- Closes the nose side of a drone's flat electronics body, and holds the socket of the key that isolates its batteries.
- Stands between two level plates, each 2.5 mm thick, with 60 mm between their inner faces. Both plates have three slots for it, 29 x 2.2 mm with round ends, at -100, 0 and 100 mm from the middle.
- Arm brackets at both ends leave 269.7 mm of length.
- The socket's body is 36 mm wide and 18 mm high, centred 22 mm above the lower plate. Its flange lies against the panel's inner face and takes two M3 screws, 46 mm apart on a level line.
- The key is pulled outward by hand, often.
- It is wired to battery sockets in the upper plate, and the two are lowered on together to close the body.
- Splashed with spray; 400 needed yearly.

Three tabs on each long edge locate this panel, so it can be a flat blank routed from 2 mm phenolic laminate, which also insulates around the live socket.

The blank is 269 x 60 mm, which just clears the brackets. Tabs are 24 mm wide and make the height 64.6 mm. The two plates measure 65 mm over their outer faces, so each tab ends 0.2 mm below the surface.

A router leaves a radius where tab meets edge. I make it 1.7 mm, which widens the root to 27.4 mm; the 29 mm slot still passes it, so the long edges seat on the plates.

The socket opening is 36.4 x 18.4 mm, 0.2 mm clear all round, with 4 mm corners and two 3.4 mm screw holes. With the flange behind the panel, a pull on the key presses it against the laminate instead of hanging on the screws.

The model, in CadQuery:

```python
"""Front panel, lying flat with Y as its height. The origin is at mid-height, 30 mm above the lower plate."""

import cadquery as cq

CLEAR = {3: 3.4, 4: 4.5, 5: 5.5, 6: 6.6}  # ISO 273, medium
PLATE_T = 2.5
BAY_H = 60
PANEL_L = 269
PANEL_T = 2
TAB_AT = (-100, 0, 100)
TAB_L = 24
INLET = (18, 36)
INLET_SCREW = 23
LINK_Z = 22


def tabbed_panel():
    tabs = (
        cq.Workplane("XY")
        .pushPoints([(x, 0) for x in TAB_AT])
        .rect(TAB_L, BAY_H + 2 * PLATE_T - 0.4)
        .extrude(PANEL_T)
    )
    return (
        cq.Workplane("XY")
        .rect(PANEL_L, BAY_H)
        .extrude(PANEL_T)
        .union(tabs)
        .edges("|Z")
        .filter(lambda e: abs(e.Center().x) < PANEL_L / 2 - 1 and abs(e.Center().y) < BAY_H / 2 + 1)
        .fillet(1.7)
    )


# socket of the isolating link
link = cq.Workplane("XY", origin=(0, LINK_Z - BAY_H / 2, 0))
socket = link.rect(INLET[1] + 0.4, INLET[0] + 0.4).extrude(PANEL_T).edges("|Z").fillet(4)
screws = link.pushPoints([(-INLET_SCREW, 0), (INLET_SCREW, 0)]).circle(CLEAR[3] / 2).extrude(PANEL_T)

result = tabbed_panel().cut(socket).cut(screws)
```
